Air cylinders ship with two open M5 ports, and dirt in them ruins the seals. Each port needs a closure that the customer pulls out with bare fingers and throws away, so it has to be very cheap. 40,000 a year.

From the port's axis and face:
- Thread M5, core 4.2 mm, 5.5 mm deep, with a countersink 5.5 mm wide
- Flat round the port: about 8 mm wide, standing 1 mm above the side of the body
- The body's edge is 14.2 mm from the port's axis
- Stays in through packing and transport, leaves no shreds in the thread
- The closed cylinder must fit a 35 mm square, with the port in the middle of one side

It should push in, since screwing 40,000 plugs costs time. Soft LDPE lets the thread's crests bite without shedding chips, and it moulds in one piece.

The stem is 4.5 mm thick in a 4.2 mm core, so the crests press in by 0.15 mm a side. A hollow from the outside, 2.9 mm narrowing to 2.4 mm, lets it give. The tip stays closed and tapers to 3.9 mm to find the hole. The stem is 3.2 mm long, well within the thread.

A 7.4 mm disc covers the countersink and rests on the flat. A tab 5 mm wide grows out of it and reaches 16.5 mm from the axis, about 2 mm past the body's edge, where a finger gets under it. Three small ribs on its underside near the tip give grip. They are 0.3 mm high, which fits the 1 mm gap beside the flat.

The part in CadQuery (millimetres):

```python
"""Port plug. Shipping plug: the crests of the port's thread bite into its hollow stem."""

import cadquery as cq

PORT_CORE = 4.2
PLUG_D, PLUG_T = 7.4, 0.8
PLUG_STEM_D, PLUG_TIP_D, PLUG_L, PLUG_NOSE_L = PORT_CORE + 0.3, 3.9, 3.2, 0.8
PLUG_HOLLOW_D, PLUG_MOUTH_D = 2.4, 2.9
TAB_W, TAB_L = 5, 16.5
RIBS, RIB_PITCH, RIB_H = 3, 1, 0.3

head = cq.Workplane("XY").circle(PLUG_D / 2).extrude(PLUG_T)
tab = cq.Workplane("XY").box(TAB_L, TAB_W, PLUG_T, centered=(False, True, False))

ribs = cq.Workplane("XZ")
for k in range(1, RIBS + 1):
    x = TAB_L - k * RIB_PITCH
    end = TAB_L if k == 1 else x + RIB_H
    ribs = ribs.polyline([(x - RIB_H, 0), (x, -RIB_H), (end, 0)]).close()
ribs = ribs.extrude(TAB_W / 2, both=True)

stem = (
    cq.Workplane("XZ")
    .polyline([
        (0, 0),
        (PLUG_STEM_D / 2, 0),
        (PLUG_STEM_D / 2, PLUG_NOSE_L - PLUG_L),
        (PLUG_TIP_D / 2, -PLUG_L),
        (0, -PLUG_L),
    ])
    .close()
    .revolve(360, (0, 0), (0, 1))
)
hollow = (
    cq.Workplane("XZ")
    .polyline([
        (0, PLUG_T),
        (PLUG_MOUTH_D / 2, PLUG_T),
        (PLUG_HOLLOW_D / 2, PLUG_T - PLUG_L),
        (0, PLUG_T - PLUG_L),
    ])
    .close()
    .revolve(360, (0, 0), (0, 1))
)

result = head.union(tab).union(ribs).union(stem).cut(hollow)
```
